- Carries the two folding blades of a 330 mm propeller and lets them rock together on the motor shaft.
- Datum (mm): the rocking pin's axis, z up along the shaft, blades along x.
- Shaft: 4.9 across, ending at z 3.8; its 2 mm pin lies along y.
- Two plain bushes turn on the pin: bore 2.1, outside 3.54, 3 long.
- The bell's flat boss, 9 across, lies below at z −4.5. It should stop the rocking at about 6 degrees each way.
- Blades: pivots at x ±11; round eyes 10.4 across hang below, on M3 shoulder screws whose shoulders seat at z 0.7.
- Loads: 10.3 N lift and 0.25 N m in all; each blade weighs about 7 g, centred 72 from the shaft, at up to 6,300 rpm.
- Outdoors, wet.
- Four per aircraft, 80,000 yearly.

The largest load is the pull of the blades: 0.007 x 0.072 x 660² = about 220 N each. I join the two pivots with one bar, 31 mm long, 9.4 wide and 3.3 thick. The pulls then balance in the hub, and the pin carries only lift and torque.

A block in the middle reaches down to z −4 and holds the bushes. They sit 8 mm apart, centre to centre, so peak torque puts 0.25 / 0.008 = 31 N on each, about 5 MPa.

The slot for the shaft is 5.05 mm wide along the pin at its narrowest. Across the pin it opens from 5.5 mm to 6.4 below and 6.3 above, so the shaft stays clear as the hub rocks. The foot's edges meet the bell at 6.3 degrees.

These shapes suit die casting in A380. Lift and the blades' pull bend the bar open at the two corners where its underside meets the block; if these were sharp, a crack could start there and let a blade go. So both have a radius of 0.5 mm. The blades' eyes stand 11 − 5.2 − 5 = 0.8 mm from the block, and so clear the radius by 0.3 mm. The slot's flare serves as draft. Only the bush holes and the M3 threads are machined.

CAD program (CadQuery, mm):

```python
"""Propeller hub."""

import cadquery as cq

BLADE_PIVOT = 11
HUB_BAR_Z = 0.7
HUB_TOP_Z = 4
HUB_FOOT_Z = -4
HUB_SLOT = 5.05
BUSH_D = 3.5
HUB_ROOT_R = 0.5  # where the bar's underside meets the block


def oblong(width, length, radius, inset=0.0, z=0.0):
    """An anticlockwise rounded rectangle at height z, set in by inset."""
    x, y, r = width / 2 - inset, length / 2 - inset, radius - inset
    return (
        cq.Workplane("XY", origin=(0, 0, z))
        .moveTo(r - x, -y)
        .lineTo(x - r, -y)
        .tangentArcPoint((r, r))
        .lineTo(x, y - r)
        .tangentArcPoint((-r, r))
        .lineTo(r - x, y)
        .tangentArcPoint((-r, -r))
        .lineTo(-x, r - y)
        .tangentArcPoint((r, -r))
        .close()
        .val()
    )


def drafted(width, length, radius, *levels):
    """A drafted or chamfered extrusion of an oblong; each level is (height, inset)."""
    wires = [oblong(width, length, radius, inset, z) for z, inset in levels]
    return cq.Workplane(obj=cq.Solid.makeLoft(wires, True))


def hub_bar():
    """The bar between the blades' pivots, with the radius that leads its underside into the block."""
    # the block's lower taper, carried on upward and set in by 0.01, so that the radius ends just inside the block
    block = drafted(10, 10.6, 2, (HUB_FOOT_Z, 0.26), (2 * HUB_BAR_Z - HUB_FOOT_Z, -0.24))
    # cut to the bar's outline, whose sides stand upright past the radius
    outline = drafted(
        2 * BLADE_PIVOT + 9, 9.4, 4.4,
        (0, 0), (HUB_BAR_Z + 0.2, 0), (HUB_TOP_Z - 0.6, 0.15), (HUB_TOP_Z, 0.7),
    )
    return (
        cq.Workplane("XY", origin=(0, 0, HUB_BAR_Z))
        .rect(40, 20)
        .extrude(HUB_TOP_Z + 2 - HUB_BAR_Z)
        .union(block)
        .edges(cq.selectors.BoxSelector((-6, -6, HUB_BAR_Z - 0.01), (6, 6, HUB_BAR_Z + 0.01)))
        .fillet(HUB_ROOT_R)
        .intersect(outline)
    )


def hub_casting():
    block = drafted(10, 10.6, 2, (HUB_FOOT_Z, 0.25), (HUB_BAR_Z, 0), (HUB_TOP_Z - 0.7, 0.15))
    slots = [
        oblong(length, width, 2, z=z)
        for length, width, z in ((6.4, 5.7, HUB_FOOT_Z), (5.5, HUB_SLOT, HUB_BAR_Z), (6.3, 5.6, HUB_TOP_Z))
    ]
    return hub_bar().union(block).cut(cq.Workplane(obj=cq.Solid.makeLoft(slots, True)))


result = (
    hub_casting()
    .cut(cq.Workplane("XZ").circle(BUSH_D / 2).extrude(7, both=True))
    .faces(">Z")
    .workplane(origin=(0, 0, HUB_TOP_Z))
    .pushPoints([(BLADE_PIVOT, 0), (-BLADE_PIVOT, 0)])
    .hole(3)
)
```
